- Job: carries and encloses the four drives of a ceiling-hung delta robot. Datum: tool axis; z = 0 at the shoulder axes.
- Three shoulder gearboxes, 120° apart: axes level, tangent at 157 mm radius. Flange seat 75 mm along the axis, 90 mm pilot, eight M5 on 109 mm. A motor cover meets a face at 130 mm with six M4.
- Wrist gearbox, shaft down: face at z = 87, 40 mm pilot, four M5 on 52 mm.
- Roof: six M12 bolts in pairs 57 mm apart, 263 mm out, 25.5° round from each shoulder; face at z = 252. A lid closes the same face.
- Three leads run from inside to each shoulder motor, and two to the wrist motor.
- Also fitted: the lid's twelve M5 on 474 mm, round a 455 x 3 mm O-ring; three M8 lifting eyes, 259 mm out, midway between the roof lugs; in the floor two M12 x 1.5 hose glands, a 16 mm brake release button, a brake board on four M3 pillars and an M4 earth screw.
- Loads: 135 N m per shoulder. Arms stop 2° past 38° up and 98° down, on 20 mm bumpers at 57 mm radius, 2.4 kN each. The bumpers stand 15 mm high on two dogs, 16 mm wide, that turn with each arm. Stalled against the end stop of the telescope that turns the tool, the drives push the wrist gearbox up with 1.83 kN.
- Hosed down, IP65. The robot may weigh 70 kg.
- 200 a year, at low tooling cost.

Four drives must keep their places in one sealed, light body, so I make it one casting. A356 in sand suits 200 a year: patterns are cheap, and iron would weigh 2.7 times as much.

The middle is a bowl with 8 mm walls and a 12 mm floor for the wrist gearbox. The 1.83 kN from below puts about 460 N on each of its four M5 and bends the floor to under 30 MPa, which A356 bears easily. Under it hang three cheeks, one per shoulder. Each has a cored pocket, milled to the seat at 75 mm. About 15 mm of metal stays behind the gearbox flange, enough for blind M5 threads 8.5 mm deep. A duct joins bowl and pocket, so the leads stay inside.

A lug over each shoulder axis takes the bumpers. Its flanks lean 36° from upright, so each bumper lands square.

The roof lugs are 99 mm deep and drilled through for bolts with nuts, so the robot does not hang from the roof by aluminium threads. Most outer faces have 1.2° draft. Seats, joint faces and the lid's seal groove are machined.

The model, in CadQuery:

```python
"""Base."""

import math
import cadquery as cq


class Thread:
    def __init__(self, d, pitch, core, clear):
        self.d, self.pitch, self.core, self.clear = d, pitch, core, clear


class Seal:  # an O-ring in its groove, between faces that meet metal to metal
    def __init__(self, cord, width, depth):
        self.cord, self.width, self.depth = cord, width, depth


LEG_AZIMUTHS = (210, 330, 90)  # left, right and rear leg
SHOULDER_RADIUS = 157
ARM_UP, ARM_DOWN = -38, 98  # for a working space 800 across, 570 to 770 under the shoulders; in the middle its top and its floor lie 50 lower
DRAFT = 1.2
M3 = Thread(3, 0.5, 2.5, 3.4)
M4 = Thread(4, 0.7, 3.3, 4.5)
M5 = Thread(5, 0.8, 4.2, 5.5)
M8, M12, M12_FINE = Thread(8, 1.25, 6.8, 9), Thread(12, 1.75, 10.2, 13.5), Thread(12, 1.5, 10.5, 12.5)
RUN_OUT = 2  # pitches drilled past a blind thread
FLOOR_Z, FLOOR_R, FLOOR_T = 75, 158, 12
CONE_TOP_Z, RIM_R = 152, 243
RIM_T, RIM_H = 21, 20  # the flange that the lid lies on
BASE_TOP = 252
BASE_WALL, BASE_FILLET = 8, 5
NICHE_X, NICHE_Z = 30, 127  # the bowl is cut back over each motor cover
CHEEK_IN, CHEEK_OUT, CHEEK_R = 60, 115, 76
OVAL = 26  # half the straight side of cover, boss and pocket
BOSS_R, BOSS_FACE = 75, 130
POCKET_R, POCKET_FLOOR, POCKET_FILLET = 57, 77, 3  # the core may stray 2 and leave the cover's seal its land
SEAT_D, SEAT_Y, PILOT_DEPTH, PILOT_LEAD = 119, 75, 25, 1
STOP_ANGLE, STOP_Y, STOP_FOOT, STOP_KNEE, STOP_TOP = 36, 34, 47, 70, 112  # the stop lug over each shoulder axis
ZERO_R, ZERO_D, ZERO_DEPTH = 64, 5, 10  # a setting pin through the rear dog into the cheek holds an arm level while its encoder is zeroed
DUCT_X, DUCT_W, DUCT_Z = 147, 102, 45  # cable duct from the bowl into the cheek
LUG_ANGLE, LUG_R, LUG_W, LUG_Z, LUG_CORNER = 25.5, 283, 92, 153, 12
ROOF_BOLT_R = 263
ROOF_BOLT_GAP = 57
EAR_R, EAR_W, EAR_Z = 259, 30, 228  # for the lifting eyes
LID_SCREW_R, LID_SCREWS = 237, 12
GLAND_R, GLAND_ANGLES = 78, (38, 62)
EARTH_AT, BUTTON_AT = (-66, 40), (-72, -26)  # the brake release button looks down from the floor
REDUCER_TAPPED, COVER_TAPPED, LID_TAPPED, STANDOFF_TAPPED, EARTH_TAPPED = 8.5, 9.5, 13.5, 7.5, 8  # thread depths
BOARD_AT = (0, -70)
BOARD_L = 84
BOARD_W = 50
BOARD_INSET = 4.5
COVER_SCREW_R = 69.5
LID_SEAL, LID_SEAL_D = Seal(3, 4, 2.3), 455
WRIST_SEAL = Seal(1.5, 2.2, 1.2)
SIGNAL_HOLE = 16.2
REDUCER_PILOT = 90
REDUCER_PCD = 109
WRIST_PILOT = 40
WRIST_PCD = 52
DOG_W = 16
BUMPER_H = 15
OVERRUN = 2  # degrees from the end of the range to the stop
SLOPE = math.tan(math.radians(DRAFT))
FLOOR_TOP = FLOOR_Z + FLOOR_T
DOG_ANGLES = (90 + ARM_UP - OVERRUN - STOP_ANGLE, 90 + ARM_DOWN + OVERRUN + STOP_ANGLE)  # from the arm


def polar(r, angle):
    return r * math.cos(math.radians(angle)), r * math.sin(math.radians(angle))


def circle_of(d, count, start=0):
    return [polar(d / 2, start + 360 * k / count) for k in range(count)]


def corners_of(length, width):
    return [(x * length / 2, y * width / 2) for x, y in ((1, 1), (-1, 1), (-1, -1), (1, -1))]


COVER_SCREWS = [(0, OVAL + COVER_SCREW_R), *corners_of(2 * COVER_SCREW_R, 2 * OVAL), (0, -OVAL - COVER_SCREW_R)]
REDUCER_SCREWS = circle_of(REDUCER_PCD, 8, 22.5)
WRIST_SCREWS = circle_of(WRIST_PCD, 4, 45)
LID_SPOTS = circle_of(2 * LID_SCREW_R, LID_SCREWS)
ROOF_BOLT_ANGLE = math.degrees(math.atan2(ROOF_BOLT_GAP / 2, ROOF_BOLT_R))
ROOF_SPOTS = [polar(math.hypot(ROOF_BOLT_R, ROOF_BOLT_GAP / 2), a + LUG_ANGLE + s * ROOF_BOLT_ANGLE) for a in LEG_AZIMUTHS for s in (-1, 1)]
EYE_SPOTS = [polar(EAR_R, a + LUG_ANGLE + 60) for a in LEG_AZIMUTHS]
GLAND_SPOTS = [polar(GLAND_R, a) for a in GLAND_ANGLES]
BOARD_HOLES = corners_of(BOARD_L - 2 * BOARD_INSET, BOARD_W - 2 * BOARD_INSET)
STANDOFF_SPOTS = [(BOARD_AT[0] + x, BOARD_AT[1] + y) for x, y in BOARD_HOLES]
ZERO_SPOT = polar(ZERO_R, DOG_ANGLES[1])
ZERO_Y = CHEEK_IN - SLOPE * ZERO_SPOT[1]


def revolved(section):
    """The section, given as radius and height, turned about the z axis."""
    return cq.Workplane("XZ").polyline(section).close().revolve(360, (0, 0), (0, 1))


def oval(workplane, r):
    return workplane.slot2D(2 * OVAL + 2 * r, 2 * r, 90)


def rounded(length, width, corner):
    return cq.Sketch().rect(length, width).vertices().fillet(corner)


def drafted_block(center, length, width, corner, height):
    """A block with rounded corners that widens upward by the draft."""
    grow = SLOPE * height
    wide = rounded(length + 2 * grow, width + 2 * grow, corner + grow)
    return (
        cq.Workplane("XY", origin=center)
        .placeSketch(rounded(length, width, corner), wide.moved(cq.Location((0, 0, height))))
        .loft(ruled=True)
    )


def point_of(d, angle=140):
    return d / 2 / math.tan(math.radians(angle / 2))


def hole_shapes(workplane, spots, section):
    hole = revolved(section).val()
    return workplane.pushPoints(spots).eachpoint(lambda loc: hole.moved(loc), True)


def holes(workplane, spots, d, depth):
    """Holes from the plane, against its normal."""
    return hole_shapes(workplane, spots, [(0, 0), (d / 2, 0), (d / 2, -depth), (0, -depth)])


def tapped_holes(workplane, spots, thread, depth):
    """Blind tapped holes, with the drill's run-out."""
    r, core, drilled = thread.d / 2, thread.core / 2, depth + RUN_OUT * thread.pitch
    return hole_shapes(workplane, spots, [(0, 0), (r, 0), (r, -depth), (core, -depth), (core, -drilled), (0, -drilled - point_of(thread.core))])


def drive_plane(y):
    """In a leg's frame: the plane square to the shoulder axis, x outward, y up, looking toward the arm."""
    return cq.Workplane("XZ", origin=(SHOULDER_RADIUS, y, 0))


def cover_plane(y):
    """The same plane, looking toward the motor cover."""
    return cq.Workplane(cq.Plane((SHOULDER_RADIUS, y, 0), (-1, 0, 0), (0, 1, 0)))


def cheek():
    """The cheek that hangs under the bowl and carries one drive, in its leg's frame."""
    low, lean = -OVAL - CHEEK_R - BASE_WALL, SLOPE * (LUG_Z + BASE_WALL + OVAL)
    top, (dx, dz) = LUG_Z + BASE_WALL, polar(CHEEK_R, -DRAFT)
    wedge = [(CHEEK_IN - SLOPE * low, low), (CHEEK_OUT + SLOPE * low, low), (CHEEK_OUT + SLOPE * top, top), (CHEEK_IN - SLOPE * top, top)]
    return (
        drive_plane(0)
        .moveTo(-CHEEK_R - lean, top)
        .lineTo(-dx, dz - OVAL)
        .threePointArc((0, -OVAL - CHEEK_R), (dx, dz - OVAL))
        .lineTo(CHEEK_R + lean, top)
        .close()
        .extrude(-2 * CHEEK_OUT)
        .intersect(cq.Workplane("YZ").polyline(wedge).close().extrude(2 * RIM_R))
        .faces("<Y")
        .edges("not >Z")
        .fillet(BASE_FILLET)
    )


def niche(wall=0):
    """The room over one motor cover, or that room with its wall."""
    depth = NICHE_Z + wall - FLOOR_Z + BASE_WALL
    wide = RIM_R + 2 * SLOPE * depth
    center = (NICHE_X - wall + RIM_R / 2, CHEEK_OUT + SLOPE * NICHE_Z - wall + RIM_R / 2, NICHE_Z + wall)
    return (
        cq.Workplane("XY", origin=center)
        .rect(RIM_R, RIM_R)
        .workplane(offset=-depth)
        .rect(wide, wide)
        .loft(ruled=True)
        .edges("not <Z")
        .fillet(BASE_FILLET + wall)
    )


def bowl_room():
    """The inside of the bowl."""
    run = (RIM_R - FLOOR_R) / (CONE_TOP_Z - FLOOR_Z)
    foot = FLOOR_R + run * FLOOR_T - BASE_WALL * math.hypot(1, run)
    wall, mouth, ledge = RIM_R - BASE_WALL, RIM_R - RIM_T, BASE_TOP - RIM_H
    return (
        revolved([(0, FLOOR_TOP), (foot, FLOOR_TOP), (wall, FLOOR_TOP + (wall - foot) / run), (wall, ledge - wall + mouth), (mouth, ledge), (mouth, BASE_TOP), (0, BASE_TOP)])
        .edges("%CIRCLE")
        .sort(lambda e: e.Center().z)[:2]
        .fillet(3 * BASE_FILLET)
        .cut(on_legs(niche(BASE_WALL)))
    )


def duct():
    """The cable duct from the bowl down into one cheek's pocket."""
    center = (DUCT_X, (POCKET_FLOOR + CHEEK_OUT - BASE_WALL) / 2 + 1, DUCT_Z)
    return drafted_block(center, DUCT_W - 6, CHEEK_OUT - BASE_WALL - POCKET_FLOOR - 4, BASE_FILLET, LUG_Z + BASE_WALL - DUCT_Z)


def cheek_pocket():
    """The cored pocket for the reducer's flange and the cables."""
    depth = BOSS_FACE - POCKET_FLOOR
    bottom = oval(drive_plane(POCKET_FLOOR), POCKET_R)
    return (
        oval(bottom.workplane(offset=-depth), POCKET_R + SLOPE * depth)
        .loft(ruled=True)
        .faces("<Y")
        .edges()
        .fillet(POCKET_FILLET)
    )


def stop_lug():
    """Each flank lies square to the bumper that meets it."""
    half = lambda z: z * math.tan(math.radians(STOP_ANGLE)) - (DOG_W / 2 + BUMPER_H) / math.cos(math.radians(STOP_ANGLE))
    side = [(half(STOP_FOOT), STOP_FOOT), (half(STOP_KNEE), STOP_KNEE), (half(STOP_KNEE) + SLOPE * (STOP_TOP - STOP_KNEE), STOP_TOP)]
    back = CHEEK_IN + BASE_WALL
    front = [(STOP_Y, STOP_FOOT), (back, STOP_FOOT), (back, STOP_TOP), (STOP_Y - SLOPE * (STOP_TOP - STOP_FOOT), STOP_TOP)]
    return (
        drive_plane(0)
        .polyline([*side, *((-x, z) for x, z in side[::-1])])
        .close()
        .extrude(-back)
        .intersect(cq.Workplane("YZ").polyline(front).close().extrude(RIM_R))
    )


def leg_features():
    """Cheek, stop lug, cover boss, roof lug and lifting ear of one leg."""
    boss = oval(drive_plane(BOSS_FACE), BOSS_R).extrude(BOSS_FACE - CHEEK_OUT + BASE_FILLET)
    lug = drafted_block((LUG_R - LUG_W / 2, 0, LUG_Z), LUG_W, LUG_W, LUG_CORNER, BASE_TOP - LUG_Z)
    ear_h = BASE_TOP - EAR_Z
    grow = 2 * SLOPE * ear_h
    ear = (
        cq.Workplane("XY", origin=(EAR_R - EAR_W / 2, 0, EAR_Z))
        .slot2D(2 * EAR_W, EAR_W)
        .workplane(offset=ear_h)
        .slot2D(2 * EAR_W + grow, EAR_W + grow)
        .loft(ruled=True)
    )
    return (
        cheek()
        .union(stop_lug())
        .union(boss)
        .union(lug.rotate((0, 0, 0), (0, 0, 1), LUG_ANGLE))
        .union(ear.rotate((0, 0, 0), (0, 0, 1), LUG_ANGLE + 60))
    )


def on_legs(part):
    turns = [cq.Location((0, 0, 0), (0, 0, 1), azimuth) for azimuth in LEG_AZIMUTHS]
    return cq.Workplane().newObject([solid.moved(turn) for solid in part.solids().vals() for turn in turns])


def base_outside():
    """The base's outer shape, still solid."""
    return (
        revolved([(0, FLOOR_Z), (FLOOR_R, FLOOR_Z), (RIM_R, CONE_TOP_Z), (RIM_R + SLOPE * (BASE_TOP - CONE_TOP_Z), BASE_TOP), (0, BASE_TOP)])
        .edges("%CIRCLE")
        .sort(lambda e: e.Center().z)[:2]
        .fillet(4 * BASE_FILLET)
        .cut(on_legs(niche()))
        .union(on_legs(leg_features()))
    )


top, floor = (cq.Workplane("XY", origin=(0, 0, z)) for z in (BASE_TOP, FLOOR_TOP))
face, seat = cover_plane(BOSS_FACE), cover_plane(SEAT_Y)
pilot, groove = REDUCER_PILOT / 2, (LID_SEAL_D + LID_SEAL.cord) / 2
drive_seat = (
    cq.Workplane()
    .newObject([])
    .add(cheek_pocket())
    .add(holes(face, [(0, 0)], SEAT_D, BOSS_FACE - SEAT_Y))
    .add(hole_shapes(seat, [(0, 0)], [(0, 0), (pilot + PILOT_LEAD, 0), (pilot, -PILOT_LEAD), (pilot, -PILOT_DEPTH), (0, -PILOT_DEPTH)]))
    .add(tapped_holes(seat, REDUCER_SCREWS, M5, REDUCER_TAPPED))
    .add(tapped_holes(face, COVER_SCREWS, M4, COVER_TAPPED))
    .add(hole_shapes(drive_plane(ZERO_Y), [ZERO_SPOT], [(0, 1), (ZERO_D / 2, 1), (ZERO_D / 2, -ZERO_DEPTH), (0, -ZERO_DEPTH - point_of(ZERO_D, 118))]))
)
from_above = (
    cq.Workplane()
    .newObject([])
    .add(holes(top, ROOF_SPOTS, M12.clear, BASE_TOP - LUG_Z))
    .add(holes(top, EYE_SPOTS, M8.d, BASE_TOP - EAR_Z))
    .add(tapped_holes(top, LID_SPOTS, M5, LID_TAPPED))
    .add(hole_shapes(top, [(0, 0)], [(groove + side * LID_SEAL.width / 2, -z) for side, z in ((-1, 0), (1, 0), (1, LID_SEAL.depth), (-1, LID_SEAL.depth))]))
    .add(hole_shapes(floor, [(0, 0)], [(0, 0), *((WRIST_PILOT / 2 + r, -z) for r, z in ((WRIST_SEAL.width, 0), (WRIST_SEAL.width, WRIST_SEAL.depth), (0, WRIST_SEAL.depth), (0, FLOOR_T))), (0, -FLOOR_T)]))
    .add(holes(floor, WRIST_SCREWS, M5.clear, FLOOR_T))
    .add(holes(floor, GLAND_SPOTS, M12_FINE.d, FLOOR_T))
    .add(holes(floor, [BUTTON_AT], SIGNAL_HOLE, FLOOR_T))
    .add(tapped_holes(floor, STANDOFF_SPOTS, M3, STANDOFF_TAPPED))
    .add(tapped_holes(floor, [EARTH_AT], M4, EARTH_TAPPED))
)

result = (
    base_outside()
    .cut(bowl_room())
    .cut(on_legs(duct()))
    .cut(on_legs(drive_seat))
    .cut(from_above)
)
```
